- The moving link of a servo joint: it joins two horns to whatever the user bolts on.
- Datum: pivot axis; z = 0 at the idler horn's face, z = 50.8 at the drive horn's face. The bracket lies against both from outside and slides on sideways, before the horns' centre screws go in.
- Each horn: 20 mm disc, four M3 threads on a 14 mm circle, and a centre screw whose 5.5 mm head stands 2 mm proud. These heads must stay reachable.
- Swing: ±85 degrees about a case 20 mm wide, which ends 10 mm from the axis; a lead sleeve reaches 13.5 mm.
- The user's plates have M3 holes on a 10 mm grid.
- Load: 1.89 N m, entering at the drive horn only, and 1.5 kg on the web.
- At most 22 mm wide and 30 mm from axis to outer face. Light; dry rooms; 50,000 a year.

At 50,000 a year a progressive die pays for itself, so this is a U of 2 mm 5052 sheet, pierced, trimmed and bent, then tumbled and anodised.

It is 20 mm wide, like the horns, and each leg ends in a 10 mm radius about the axis. An 8 mm opening lets the centre screw's head through, so a horn can be tightened with the bracket in place. Round it are four 3.2 mm holes, plus two 3 mm spares.

The leg is weakest across the axis, where opening and screw holes leave 5.6 mm of width: 1,890 / 61 mm³ = 31 MPa. The web twists between the driven leg and the nearest plate screws: 3 × 1,890 / (20 × 2²) = 71 MPa of shear if they use the outermost row, but 104 MPa past two open holes if they don't. 5052-H32 is only sure to reach 160 MPa in tension, so 160 / √3 = 92 MPa in shear, and the web could then take a set at full load. The user's instructions must therefore say that whatever is bolted on takes the two holes next to the drive horn; the four inner ones alone won't do.

The web's outer face is 26.5 mm from the axis. That leaves 11 mm between its inner face and the lead sleeve for the lead to turn aside. Eight 3.2 mm holes in four rows of two on the 10 mm grid take the plates, with a 6.3 mm hole in the middle.

The part in FreeCAD (millimetres):

```python
"""Long bracket. Z = 0 lies 4.5 mm from the idler horn's face, toward the drive horn."""

import math
import FreeCAD as App
import Part
from FreeCAD import Vector

M3_CLEAR = 3.2
SHEET, BRACKET_W = 2, 20
BEND_R = 2                            # one thickness, the least that 5052 takes
LONG_WEB = 26.5
LEG_OPENING = 8
HORN_PCD = 14                         # standard 25T disc horn: four M3 on a 14 mm circle
WEB_OPENING, WEB_HOLE, WEB_GRID = 6.3, M3_CLEAR, 10     # the four inner holes also take the screws of a 14 mm circle, but alone not the full load
SPARE_HOLE = 3
HORN_HOLES = [(HORN_PCD / 2, 0), (0, HORN_PCD / 2), (-HORN_PCD / 2, 0), (0, -HORN_PCD / 2)]
SPARE_HOLES = [(HORN_PCD / 2 * math.sqrt(0.5), j * HORN_PCD / 2 * math.sqrt(0.5)) for j in (1, -1)]     # at 45 degrees
HORN_H = 4.3
DRIVE_HORN_Z, IDLER_HORN_Z = 42, -0.2                   # ends of the hubs
ARM_TOP, ARM_LOW = DRIVE_HORN_Z + HORN_H, IDLER_HORN_Z - HORN_H


def u_section(web, end, low, top):
    """A U in the XZ plane: its web's outer face at x = web, its legs to x = end, low to top inside."""
    blocks = []
    for inset in (0, SHEET):
        x = web - inset
        block = Part.makeBox(x - end, 2 * BRACKET_W, top - low + 2 * (SHEET - inset),
                             Vector(end, -BRACKET_W, low - SHEET + inset))
        bends = [e for e in block.Edges
                 if abs(e.CenterOfMass.x - x) < 1e-6 and abs(e.CenterOfMass.y) < 1e-6]
        blocks.append(block.makeFillet(BEND_R + SHEET - inset, bends))
    return blocks[0].cut(blocks[1])


def outline(web):
    """The bracket seen from above, its legs' ends rounded about x = 0."""
    r = BRACKET_W / 2
    a, b = Vector(0, r, 0), Vector(0, -r, 0)
    c, d = Vector(web, -r, 0), Vector(web, r, 0)
    return Part.Face(Part.Wire([
        Part.Arc(a, Vector(-r, 0, 0), b).toShape(),
        Part.LineSegment(b, c).toShape(),
        Part.LineSegment(c, d).toShape(),
        Part.LineSegment(d, a).toShape(),
    ]))


# The U is longer and wider than the bracket, the outline trims it
bottom = ARM_LOW - 2 * SHEET
height = ARM_TOP - ARM_LOW + 4 * SHEET
plan = outline(LONG_WEB + SHEET)
plan.translate(Vector(0, 0, bottom))
bracket = u_section(LONG_WEB, -BRACKET_W, ARM_LOW, ARM_TOP).common(plan.extrude(Vector(0, 0, height)))

# Holes through both legs
holes = [Part.makeCylinder(LEG_OPENING / 2, height, Vector(0, 0, bottom))]
for x, y in HORN_HOLES:
    holes.append(Part.makeCylinder(M3_CLEAR / 2, height, Vector(x, y, bottom)))
for x, y in SPARE_HOLES:
    holes.append(Part.makeCylinder(SPARE_HOLE / 2, height, Vector(x, y, bottom)))

# Holes through the web
web_x = LONG_WEB - SHEET - 1
web_z = (ARM_LOW + ARM_TOP) / 2
holes.append(Part.makeCylinder(WEB_OPENING / 2, SHEET + 2, Vector(web_x, 0, web_z), Vector(1, 0, 0)))
for i in (-0.5, 0.5):
    for j in (-1.5, -0.5, 0.5, 1.5):
        holes.append(Part.makeCylinder(WEB_HOLE / 2, SHEET + 2,
                                       Vector(web_x, i * WEB_GRID, web_z + j * WEB_GRID), Vector(1, 0, 0)))

result = bracket.cut(holes).removeSplitter()
Part.show(result)
```
